- It hangs a small air cylinder under a heated wafer chuck, where the cylinder raises three lift pins.
- Datum: the lift's axis, z 0 at the lower ends of the posts; mm.
- Three 7 mm hexagon posts from above end at z 0, on a 69 circle at 90°, 210° and 330°. M4 threads in their ends.
- The cylinder below has a 35.5 square top with M5 threads at x ±11, y ±11. Its rod is 10 across and stands 6 proud when down; a coupling 16 across sits on it, above the plate.
- The pins have 0.75 play in the chuck's holes and must not touch, so the cylinder must stand centred within 0.5.
- The cylinder pushes up with up to 170 N.
- Warm, dry air.
- 20 a year.

The cylinder must end up centred without anyone adjusting it. So I countersink every screw hole: M4 from below into the posts, M5 from above into the cylinder. The cones do the centring, and a jig sets their places.

The disc is laser cut from 5 mm 6061-T6. That is thick enough for the M5 cones, 3.1 mm deep, and still leaves the retracted rod 1 mm above the plate for its coupling.

It is 82 mm across, which leaves 2 mm outside the M4 heads. The middle hole is 18 mm: 4 mm free round the rod, and 1 mm of land to the M5 cones, so it can't grow much.

Each post carries a third of 170 N on a lever of about 19 mm. On some 21 mm of width left beside an M5 cone, that bends the plate with about 12 MPa.

The part in FreeCAD (millimetres):

```python
"""Cylinder plate. Its lower face lies on z = 0 here; the posts end on its upper face, z = 5, which is the brief's z 0."""

import math

import FreeCAD as App
import Part
from FreeCAD import Vector

UP, DOWN = Vector(0, 0, 1), Vector(0, 0, -1)
CLEAR = {4: 4.5, 5: 5.5}
SUNK_HEAD = 2.24  # ISO 10642: the head's width in thread diameters


def pair(half, middle=0):
    return (middle - half, middle + half)


def grid(xs, ys, z):
    return [Vector(x, y, z) for x in xs for y in ys]


def circle(across, count, z, start=0):
    angles = [math.radians(start + 360 * k / count) for k in range(count)]
    return [Vector(across / 2 * math.cos(a), across / 2 * math.sin(a), z) for a in angles]


LIFT_FLANGE_D = 78
CYLINDER_PLATE_T = 5
LIFT_POSTS = circle(69, 3, 0, start=90)
CYLINDER_SCREWS = grid(pair(11), pair(11), CYLINDER_PLATE_T)


def countersink(places, size, depth, way):
    """A clearance hole for an ISO 10642 screw."""
    tools = []
    for place in places:
        tools.append(Part.makeCylinder(CLEAR[size] / 2, depth, place, way))
        tools.append(Part.makeCone(SUNK_HEAD * size / 2, size / 2, (SUNK_HEAD - 1) * size / 2, place, way))
    return tools


def sleeve(outside, inside, z0, z1):
    base = Vector(0, 0, z0)
    return Part.makeCylinder(outside / 2, z1 - z0, base).cut(Part.makeCylinder(inside / 2, z1 - z0, base))


plate = sleeve(LIFT_FLANGE_D + 4, 18, 0, CYLINDER_PLATE_T)
plate = plate.cut(countersink(CYLINDER_SCREWS, 5, CYLINDER_PLATE_T, DOWN))
plate = plate.cut(countersink(LIFT_POSTS, 4, CYLINDER_PLATE_T, UP))

result = plate.removeSplitter()
Part.show(result)
```
